M5 x 16 studs with a 6.5 mm flange are blown into a welding head from the side and must end up on its axis. The receiver is split along the plane of both lines; this is the half that comes off to free a jam. u is the distance from the axis, v the distance forward from the rear face.

- Inlet: a fitting with an 11.9 mm tang at u 40.5, v −11.5 to −6.5.
- Outlet: a nose on the axis, with an 11.9 mm tang from v 40.5 to 45.5 and a tapered lip that reaches back to 38.
- A pusher pin, 5 mm, runs along the axis from behind. A 9.9 mm plug (v 0 to 5) and a 10 mm guide sleeve (to 14.5) surround it; this half must hold the sleeve down.
- The fixed half has an M3 thread at u 19, v 5.5. Fitting, plug and nose are fixed in it, and their shoulders stand at v −11.5, 0 and 45.5.
- A 50 mm nut turns behind v −0.5.
- The fitter has one hand free.

400 a year.

A jam has to be cleared quickly, so this half is a lid on a single screw. One is enough because the inlet's tang, the plug and the nose's tang lie half in each side and locate it. A lid exactly as long as the gap between the shoulders of plug and nose, 45.5 mm, could bind there. So both halves are faced to length as a pair, and then 0.1 mm comes off the lid's rear face, its branch's end and its front face: it is 45.3 mm long and has 0.2 mm of play.

It is milled from phosphor bronze plate, parting face first. Steel studs slide on bronze without galling.

The track is a half-round groove, 10 mm wide, with two opposite 62° bends of 20 mm radius. A body 6.5 wide could be 2√(25² − 21.5²) = 25.5 mm long and still get round; the stud is 16. At 8 mm thickness, 3 mm of roof remain over it. A 6 mm groove carries the pin along the axis.

The screw's head sinks into a counterbore 3.2 deep. A tapped M3 hole at v 12 takes the set screw that holds the guide sleeve. The inlet's branch starts 31.5 mm from the axis, 6.5 clear of the nut, and its corners are cut off where no track runs.

The model, in CadQuery:

```python
"""Upper receiver. A lid on one screw: it comes off to clear a stud or change the guide sleeve.

The solid has u along x and v along y; the stations along y in the sizes below are v + 287.5.
The parting face is z = 0, and the lid lies upside down below it.
"""

import math
import cadquery as cq

CLEARANCE = {2.5: 2.9, 3: 3.4, 4: 4.5, 5: 5.5, 6: 6.6}
GUIDE_SLEEVE_D, GUIDE_SLEEVE_END = 10, 302
RECEIVER_T = 16
RECEIVER_Y = (287.5, 333)
LID_PLAY = 0.1  # at each end, between the lid and the fixed shoulders
BRANCH_U, BRANCH_Y, BRANCH_THROAT_R = (31.5, 50), 276, 6.5
BRANCH_CORNERS = [(BRANCH_U[1], 287), (41, 304), (RECEIVER_T / 2, 322)]
BRANCH_BLEND_R, NECK_BEVEL_D, NECK_BEVEL_L = 12, 17, 3.2
HEEL_U, HEEL_Y = -11.5, (298, 303)
TRACK_U, TRACK_Y, TRACK_D, TRACK_R, TRACK_ANGLE = 40.5, 281, 10, 20, 62
PIN_WAY_D, TANG_D, TANG_L = 6, 12, 5
RECEIVER_SCREW, RECEIVER_SUNK, RECEIVER_SET_SCREW = (19, 293), (6, 3.2), (0, 299.5)


def stud_track():
    """Centre line of the stud's way, in u and y: from the feed fitting through two bends into the axis."""
    turn = math.radians(TRACK_ANGLE)
    drop = TRACK_R * (1 - math.cos(turn))
    rise = TRACK_R * math.sin(turn)
    slope_end = TRACK_Y + rise + (TRACK_U - 2 * drop) / math.tan(turn)
    middle = (TRACK_U - TRACK_R * (1 - math.cos(turn / 2)), TRACK_Y + TRACK_R * math.sin(turn / 2))
    return (
        cq.Workplane("XY")
        .moveTo(TRACK_U, TRACK_Y)
        .threePointArc(middle, (TRACK_U - drop, TRACK_Y + rise))
        .lineTo(drop, slope_end)
        .tangentArcPoint((0, slope_end + rise), relative=False)
        .lineTo(0, RECEIVER_Y[1])
    )


def receiver_grooves():
    """Straight round-ended grooves in the parting face: diameter, u, mouth and end."""
    return [(TANG_D, TRACK_U, BRANCH_Y, BRANCH_Y + TANG_L), (TANG_D, 0, RECEIVER_Y[1], RECEIVER_Y[1] - TANG_L),
            (GUIDE_SLEEVE_D, 0, RECEIVER_Y[0], GUIDE_SLEEVE_END), (PIN_WAY_D, 0, RECEIVER_Y[0], RECEIVER_Y[1] - 2 * TANG_L)]


def groove(d, u, mouth, end):
    """Round bar with a ball end beyond station `end`."""
    r = d / 2
    way = math.copysign(1, end - mouth)
    return (
        cq.Workplane("XY", origin=(u, 0, 0))
        .moveTo(0, mouth)
        .lineTo(r, mouth)
        .lineTo(r, end)
        .threePointArc((r * math.sqrt(0.5), end + way * r * math.sqrt(0.5)), (0, end + way * r))
        .close()
        .revolve(360, (0, 0, 0), (0, 1, 0))
    )


def make_lid():
    """The lid without its screw holes, at its stations along y."""
    neck = RECEIVER_T / 2
    rear, front = RECEIVER_Y[0] + LID_PLAY, RECEIVER_Y[1] - LID_PLAY
    branch = BRANCH_Y + LID_PLAY
    lid = (
        cq.Workplane("XY")
        .polyline([(HEEL_U, rear), (BRANCH_U[0], rear), (BRANCH_U[0], branch), (BRANCH_U[1], branch), *BRANCH_CORNERS,
                   (neck, front), (-neck, front), (-neck, HEEL_Y[1]), (HEEL_U, HEEL_Y[0])])
        .close()
        .extrude(-neck)
    )
    for (u, y), r in [((BRANCH_U[0], rear), BRANCH_THROAT_R), (BRANCH_CORNERS[-1], BRANCH_BLEND_R),
                      ((-neck, HEEL_Y[1]), BRANCH_THROAT_R)]:
        lid = lid.edges("|Z").edges(cq.selectors.NearestToPointSelector((u, y, -neck / 2))).fillet(r)

    bevel_r = NECK_BEVEL_D / 2
    bevel = (
        cq.Workplane("XY")
        .polyline([(bevel_r, RECEIVER_Y[1]), (bevel_r + NECK_BEVEL_L, RECEIVER_Y[1] - NECK_BEVEL_L),
                   (bevel_r + NECK_BEVEL_L, RECEIVER_Y[1])])
        .close()
        .revolve(360, (0, 0, 0), (0, 1, 0))
    )
    stud_way = cq.Workplane("XZ", origin=(TRACK_U, TRACK_Y, 0)).circle(TRACK_D / 2).sweep(stud_track())
    lid = lid.cut(bevel).cut(stud_way)
    for sizes in receiver_grooves():
        lid = lid.cut(groove(*sizes))
    return lid


lid = (
    make_lid()
    .copyWorkplane(cq.Workplane("XY", origin=(0, 0, -RECEIVER_T / 2)))
    .pushPoints([RECEIVER_SCREW]).circle(CLEARANCE[3] / 2).cutThruAll()
    .pushPoints([RECEIVER_SCREW]).circle(RECEIVER_SUNK[0] / 2).cutBlind(RECEIVER_SUNK[1])
    .pushPoints([RECEIVER_SET_SCREW]).circle(3 / 2).cutThruAll()
)

result = lid.translate((0, -RECEIVER_Y[0], 0))
```
